Two feeder places in our switchgear lineup stay empty at first. Their doors already have an opening, 240 mm wide and 356 mm high with 22 mm corner radii, and this part shuts it from the front.

The door is a 3 mm steel pan, painted after assembly. Measured from the centre of the opening, its flat face ends 232 mm below and 244 mm above, and a name plate begins 145 mm to the left. The part will not be taken off again: when a breaker is added, the whole door is exchanged.

It carries no load beyond its own weight and a casual push. The site is indoors, clean and dry, and no finger may get past the edge (IP20). We build 240 a year.

Nobody will remove this plate, so it needs no screws or holes. It is a flat rectangle of DC01, laser-cut, spot-welded to the front of the door and powder-coated with it.

At 270 × 386 mm it laps the opening by 15 mm on every side, which gives the welding electrodes a flat seat on both sheets. Its left edge is 135 mm from the centre and so stays 10 mm clear of the name plate.

With only its own 0.8 kg to carry (270 × 386 × 1 mm × 7.85), 1 mm of thickness is enough. The plate then stands just 1 mm proud of the door. Its corners are rounded by 1 mm.

The model, in CadQuery:

```python
"""Blank plate."""

import cadquery as cq

BLANK_W = 270
BLANK_H = 386

result = (
    cq.Workplane("XY")
    .box(BLANK_W, 1, BLANK_H)
    .translate((0, -0.5, 0))
    .edges("|Y")
    .fillet(1)
)
```
